- The link runs inside the hollow thigh of a walking toy robot, behind the line of hip and knee, and keeps the foot parallel to the body. Two a robot, 200,000 a year.
- Datum: the lower pin's axis; z along the link, x outward from a shoulder on the foot.
- Lower pin, on the foot: 5.5 to 5.6 mm, entering from outside. Room from x = 0 to 3.3.
- Upper pin, on the pelvis: 5.95 to 6.05 mm, entering from inside at z = 43.67, the thigh's own length. Room from x = 0 to 5.75, where the thigh's outer half backs it.
- An opening in the thigh, 8.5 mm wide, lies at z = 13 to 18.
- The link works 11.6 mm from the thigh's line at worst. With the robot's 5.4 N on the toe or on the wheels, it carries 18 N in tension or 12 N in compression.
- It swings ±12°, dry, and play shows as a leaning body.

Strength is easy here; play is not. With 11.6 mm between the link and the thigh's line, each 0.1 mm of slack tips the body by half a degree. I bore the eyes 5.8 and 6.2 mm, about 0.2 mm over their pins, which is close for moulded pivots.

Acetal runs dry on the plastic pins, and moulding repeats the 43.67 mm between eyes from one leg to the next. The link is a flat strap, 3 x 5.6 mm, which passes the thigh's opening and needs no slides in the mould.

The eyes have 1.9 mm of wall. Tension there is 18 / (2 x 1.9 x 3) = 1.6 MPa. In compression the strap would buckle only near 180 N.

The upper eye has room for more length, so a 9.2 mm collar takes it to 5.4 mm. The longer bearing steadies the link sideways, and the thigh behind it keeps it on its pin.

The model, in CadQuery:

```python
"""Leg link."""

import math
import cadquery as cq

SNUG = 0.2  # play on the diameter of the legs' moulded pivots, which keep the torso upright; also the gap behind the collar
LEAD_IN = 0.3
HIP_Z = 134
KNEE_Z = 90.5
THIGH_X = 39
STRIDE = 5
THIGH_L = (HIP_Z - KNEE_Z) / math.cos(math.radians(STRIDE))
LINK_X = 33.4
LINK_T = 3
LINK_W = 5.6
LINK_PIN_D = 6
LINK_LOW_D = 5.6
LINK_EYE = 1.9


def strap(length, thick, width, eyes):
    """A flat link along Y with a boss of these diameters at each end."""
    body = cq.Workplane("XY").box(width, length, thick, centered=(True, False, False))
    for y, d in zip((0, length), eyes):
        body = body.union(cq.Workplane("XY", origin=(0, y, 0)).circle(d / 2).extrude(thick))
    return body


def leg_link():
    """Y runs along the link (the brief's z), and Z outward (the brief's x) from the link's inner face. The lower pin enters from outside and the upper one from inside; the outer thigh backs the collar."""
    low, high, top = LINK_LOW_D + SNUG, LINK_PIN_D + SNUG, THIGH_X - LINK_X - SNUG
    collar = cq.Workplane("XY", origin=(0, THIGH_L, LINK_T)).circle((high + 3) / 2).extrude(top - LINK_T)
    return (
        strap(THIGH_L, LINK_T, LINK_W, [low + 2 * LINK_EYE, high + 2 * LINK_EYE])
        .union(collar)
        # lower bore, with its lead-in on the outer face
        .copyWorkplane(cq.Workplane("XY", origin=(0, 0, LINK_T)))
        .pushPoints([(0, 0)])
        .cskHole(low, low + 2 * LEAD_IN, 90)
        # upper bore, with its lead-in on the inner face
        .faces("<Z")
        .workplane(origin=(0, THIGH_L, 0))
        .pushPoints([(0, 0)])
        .cskHole(high, high + 2 * 0.5, 90)
    )


result = leg_link()
```
